Task: the housing of a small detent hinge, which turns with a folding plastic arm. Sizes in mm; z runs up the hinge axis from the underside of the arm's root.

Inside, from below:
- a fixed steel journal, Ø5.45, up to z 1.9
- a sliding cam, Ø5.3, with two opposite keys 1.4 wide, 1.2 high and 6.2 over their ends; its keys move between z 2.1 and 4.0 and must not turn in the housing
- a spring, Ø5.3, that needs 6.3 of length when the arm is at its stop and pushes up with 34 to 51 N

A pin, Ø2.95, runs through everything; its head, Ø5.5, sits at z 10.4 and takes the spring's force.

The arm grips the housing in a ribbed bore of 6.56. For torque it offers a slot 2 wide and 2.2 high from z 0, reaching 4.9 from the axis at right angles to the cam's keys. The hinge passes on 0.2 N m; a hard landing bends it with 3.3 N m. Keep grease in and dust out. Four per aircraft: 120,000 a year.

The arm's bore and the spring leave 0.6 mm for a wall, so this has to be steel: 6.6 mm outside, 5.5 mm in the bore. A turned part would still need its slots and lug milled; at 120,000 a year metal injection moulding gives the whole shape in one shot. Sintering holds the bore only to about ±0.03 mm, so the bore and the pin's hole are sized afterwards for their running fits.

The upper end is closed by 0.8 mm with a 3 mm hole. That end takes the spring and guides the barrel on the pin; the bore's lower end guides it on the journal. Each has 0.05 mm of clearance and takes 3.3 N m / 9 mm = 367 N in a hard landing.

Two slots, 1.5 mm wide and open up to z 4.3, take the cam's keys through its whole lift. Each key carries 200 / (2 × 2.93) = 34 N, about 80 MPa on its small contact. The arm's bore covers the slots' sides, but their lower ends, through which the keys go in, stay open beside the journal, 1.5 x 0.55 mm each, and empty they would let dust in to the cam. Both are therefore packed with stiff grease at assembly, from z 0 up to the keys at 2.1, about 1.7 mm³ each. It is pressed in from the side once the journal is in place, and wiped flush before the barrel goes into the arm.

The lug, 2 mm wide and 2.2 mm high, reaches 4.8 mm out and carries the torque into the arm, so the press fit can stay light.

The part in FreeCAD (millimetres):

```python
"""Hinge barrel."""

import FreeCAD as App
import Part
from FreeCAD import Vector

ARM_H = 10.4
PIN_D = 3
BARREL_D, BARREL_BORE, BARREL_TOP, LUG_W, LUG_R, KEY_W, KEY_SLOT_H = 6.6, 5.5, 0.8, 2, 4.8, 1.5, 4.3
RING_H = 2.2


def make_hinge_barrel():
    """Turns with the arm on the pin and the journal, and holds spring and cam."""
    barrel = Part.makeCylinder(BARREL_D / 2, ARM_H)
    top_edges = [e for e in barrel.Edges if e.CenterOfMass.z > ARM_H - 0.1]
    barrel = barrel.makeChamfer(0.3, top_edges)

    lug_x = BARREL_BORE / 2 + 0.2
    barrel_lug = Part.makeBox(LUG_R - lug_x, LUG_W, RING_H, Vector(lug_x, -LUG_W / 2, 0))
    barrel = barrel.fuse(barrel_lug).removeSplitter()

    bore = Part.makeCylinder(BARREL_BORE / 2, ARM_H - BARREL_TOP + 1, Vector(0, 0, -1))
    pin_hole = Part.makeCylinder(PIN_D / 2, ARM_H + 1)
    countersink = Part.makeCone(PIN_D / 2, PIN_D / 2 + 0.3, 0.3, Vector(0, 0, ARM_H - 0.2))
    barrel = barrel.cut(bore).cut(pin_hole).cut(countersink)

    key_slot = Part.makeBox(KEY_W, 2 * BARREL_D, KEY_SLOT_H + 1, Vector(-KEY_W / 2, -BARREL_D, -1))
    barrel = barrel.cut(key_slot)  # packed with stiff grease below the cam's keys
    return barrel.removeSplitter()


result = make_hinge_barrel()
Part.show(result)
```
